Microplates from different makers have corner radii from R1.6 to R4.8. A slide closes to a fixed position beside the plate; this jaw on its nose has to make up the difference.

Take y forward from the tip of the nose, and x to the right from the jaw's mounting plane.

- Nose: a flat seat on the right of the jaw, from y -12 to 0, with M2 threads at y -9 and -4. It is 7.8 mm high.
- Plate: its sides meet at (1.7, 21.3); the plate lies forward and to the left.
- Press the corner to the left and forward at once, with 1 to 6 N over the whole range of radii.
- Opened and closed at every plate change; wiped with ethanol.
- 200 a year.

Between R1.6 and R4.8 a corner's surface moves 1.3 mm along its diagonal. A rigid jaw would miss one end of that range, so I use a leaf of hard 301 strip, 0.4 x 6 mm. It is laser-cut and formed with two bends of R1.6.

The 12 mm foot has two 2.4 mm holes for M2 screws. From the nose tip an 18.6 mm arm leans 8 degrees towards the plate, then an 8 mm toe turns to 45 degrees and pushes both ways.

That is the shape as fitted on an R3.2 corner. The root is formed about 4.5 degrees further, so the toe is pressed back some 1.3 mm and gives about 3.3 N. The range then runs from roughly 1.6 to 5 N.

At R3.2 the sideways share, 2.3 N at 22 mm, bends the root with 52 N·mm: about 320 MPa on a section of 0.16 mm³. At R1.6 it is near 500 MPa, still well within hard strip.

CAD program (build123d, mm):

```python
"""Jaw leaf. Its slanted toe presses the corner of any maker's plate, R1.6 to R4.8; x runs along its foot.
The origin is at the foot's rear end, in the middle of the strip: x here is the brief's y + 12, and y here is the brief's x + 0.2."""

from build123d import *

PUSHER_T = 7.8
LEAF_T = 0.4
LEAF_H = 6
LEAF_R = 1.6
LEAF_LEGS = (12, 18.6, 8)
LEAF_BENDS = (-8, 53)
LEAF_Y, LEAF_HOLES = -30, (3, 8)
RIGHT = (1, 0, 0)
BACK = (0, 1, 0)
FRONT = (0, -1, 0)
UP = (0, 0, 1)


def facing(at, z, x=None):
    return Plane(at, x_dir=x or (BACK if z[0] else RIGHT), z_dir=z).location


LEAF_AT = facing((0, LEAF_Y, PUSHER_T / 2 - 0.4), UP, FRONT)
LEAF_SCREWS = [LEAF_AT * facing((x, -LEAF_T / 2, 0), FRONT) for x in LEAF_HOLES]

corners = [Vector()]
for leg, turn in zip(LEAF_LEGS, (0, LEAF_BENDS[0], sum(LEAF_BENDS))):
    corners.append(corners[-1] + Vector(leg, 0).rotate(Axis.Z, turn))
with BuildPart() as leaf:
    with BuildLine():
        FilletPolyline(corners, radius=LEAF_R + LEAF_T / 2)
    with BuildSketch(Plane.YZ):
        Rectangle(LEAF_T, LEAF_H)
    sweep()
    with Locations([LEAF_AT.inverse() * p for p in LEAF_SCREWS]):
        Hole(1.2)

result = leaf.part
```
